- Carries the lamp column of a mobile robot and spreads its load to four pillars.
- Datum: column axis on the plate's underside; y rearward.
- Pillars below, M8: (±130, -38) and (±130, 85).
- Column foot above: six M8 bolts on a 200 circle, the first at 30° from x; two 6 mm dowels at (±55, 0); 60 mm cable hole.
- Twelve M3 screws in the foot's underside must stay reachable with a key: (±19, ±100), (±35, ±100) and (±100, ±8).
- Two M8 eye bolts lift the whole 75 kg robot, at (±148, 8).
- M4 fixings: deck posts at (±116, 88), (±138, -16), (0, 138); a shelf at (±42, -130), (±128, -57); two cable loom clamps on the underside at (125, 15) and (-100, -80).
- A cover lifts off upward past the plate. Its inner wall runs at 45° from (37, -158) to (199, 4), with a foot reaching in to y -142 at the front, and one reaching 18 in from the wall at (±175, -22). Its two stop buttons reach in to x ±164.5 at y 17 to 35.
- Behind the plate, these stay open from above: a fuse block's terminal screws, from y 125 at x 16 to 86, and a safety relay, from y 110 at x -137 to -70.
- Loads: column moment 90 N m; a foot of 500 N on the shelf at y -190. Yearly need: 200.

Everything here is a hole pattern in one plane, so a flat laser-cut plate does the job. S235 at 8 mm gives an M8 thread one diameter of length, and the column bolts and eye bolts screw straight in without nuts.

With 90 N m at the foot, two bolts on each side, 173 mm apart, see 260 N each. Half the moment goes to each pair of pillars. Beside the centre hole, where about 184 mm remain, 45 N m makes 23 MPa. A foot on the shelf gives up to 45 N m at y -100, where 140 mm remain between holes: 30 MPa. Lifting puts 368 N on each eye, only 18 mm outside the pillars.

The outline follows the 45° wall about 2 mm inside it, and stops at y -138, so the cover lifts past with the column standing. A 70 mm centre hole clears the cable passage. Twelve 9 mm holes admit the key. The dowel holes are reamed to 5.98 for a press fit, and the plate is zinc plated with its fits masked.

The part in CadQuery (millimetres):

```python
"""Top plate."""

from math import cos, radians, sin
import cadquery as cq

SLOT_Z0 = 241
TUBE_OUT, TUBE_PITCH = 100, 54
TUBES = [(s * TUBE_PITCH / 2, e * TUBE_OUT) for e in (-1, 1) for s in (-1, 1)] + [(s * TUBE_OUT, 0) for s in (-1, 1)]
FOOT_PCD = 200
FOOT_HOLE = 60
COLUMN_DOWEL_X = 55
COLUMN_DOWEL_FITS = (5.98, 6.3)
HOLDER_SCREW = 8
PILLAR_H = 73
PILLARS = [(s * 130, y) for s in (-1, 1) for y in (-38, 85)]
TOP_Z, TOP_T = SLOT_Z0 + PILLAR_H, 8
TOP_HALF = [(54, -138), (146, -46), (146, -5), (161, -5), (161, 21), (146, 21), (146, 102), (72, 102), (60, 123), (14, 123), (8, 146)]
LIFTING_EYES = [(s * 148, 8) for s in (-1, 1)]  # under the deck, in line with the centre of mass; each ring turns clear of the column
TOP_POSTS = [(s * x, y) for x, y in ((116, 88), (138, -16)) for s in (-1, 1)] + [(0, 138)]  # the deck's posts on the top plate
SHELF_SCREWS = [(s * x, y) for x, y in ((42, -130), (128, -57)) for s in (-1, 1)]
X, Y, Z, NZ = (1, 0, 0), (0, 1, 0), (0, 0, 1), (0, 0, -1)
FOOT_SHEET = 2
CLEAT_WALL = 2
CLEAT_EAR = 10
CLEAT_SIZES = {  # a cleat's bores (place across, diameter), and how far they stand off the face that it is screwed to
    "Loom cleat": ([(0, 16)], 13)}
SENSOR_LOOM_AT = (-85, -80)
CLEAR = {3: 3.4, 4: 4.5, 5: 5.5, 6: 6.6, 8: 9}


def at(point, axis=Z, x_dir=None):
    """The place at a point, with its z along axis."""
    return cq.Location(cq.Plane(origin=point, xDir=x_dir, normal=axis))


def grid(w, l, about=(0, 0)):
    """The corners of a hole pattern w x l; two holes if one size is 0."""
    return sorted({(about[0] + sx * w / 2, about[1] + sy * l / 2) for sx in (-1, 1) for sy in (-1, 1)})


def ring(d, count, start=0):
    return [(d / 2 * cos(radians(start + 360 * k / count)), d / 2 * sin(radians(start + 360 * k / count))) for k in range(count)]


SIDES = (1, -1)  # left, right
COLUMN_BOLTS = ring(FOOT_PCD, 6, 30)
COLUMN_DOWELS = grid(2 * COLUMN_DOWEL_X, 0)
LAMPS = [cq.Location((x, y, 0), (0, 0, 1), (180 if y < 0 else 0) if y else (-90 if x > 0 else 90)) for x, y in TUBES]  # y points away from the spine


def xy(places):
    return [place.toTuple()[0][:2] for place in places]


HOLDER_SCREWS = xy(lamp * cq.Location((s * HOLDER_SCREW, 0, 0)) for lamp in LAMPS for s in SIDES)


def cleat_screw(name):
    """On a cleat's ear, beside its first bore."""
    return cq.Location((0, -CLEAT_SIZES[name][0][0][1] / 2 - CLEAT_WALL - CLEAT_EAR / 2, FOOT_SHEET))


CLEATS = [  # what it is screwed to, its kind, and its place, with x along the leads
    ("top", "Loom cleat", at((125, 0, TOP_Z), NZ, X)), ("top", "Loom cleat", at((*SENSOR_LOOM_AT, TOP_Z), NZ, Y))]


def cleat_screws(*hosts):
    return [place * cleat_screw(name) for host, name, place in CLEATS if host in hosts or not hosts]


plate = (
    cq.Workplane("XY")
    .polyline(TOP_HALF + [(-x, y) for x, y in TOP_HALF[::-1]])
    .close()
    .extrude(TOP_T)
    .edges("|Z")
    .fillet(4)
)

result = (
    plate.faces(">Z")
    .workplane(origin=(0, 0, 0))
    .pushPoints([(0, 0)])
    .hole(FOOT_HOLE + 10)
    .pushPoints(PILLARS + HOLDER_SCREWS)  # a key reaches the lower holders' screws
    .hole(CLEAR[8])
    .pushPoints(COLUMN_BOLTS + LIFTING_EYES)
    .hole(8)
    .pushPoints(COLUMN_DOWELS)
    .hole(COLUMN_DOWEL_FITS[0])
    .pushPoints(TOP_POSTS + SHELF_SCREWS + xy(cleat_screws("top")))
    .hole(4)
)
```
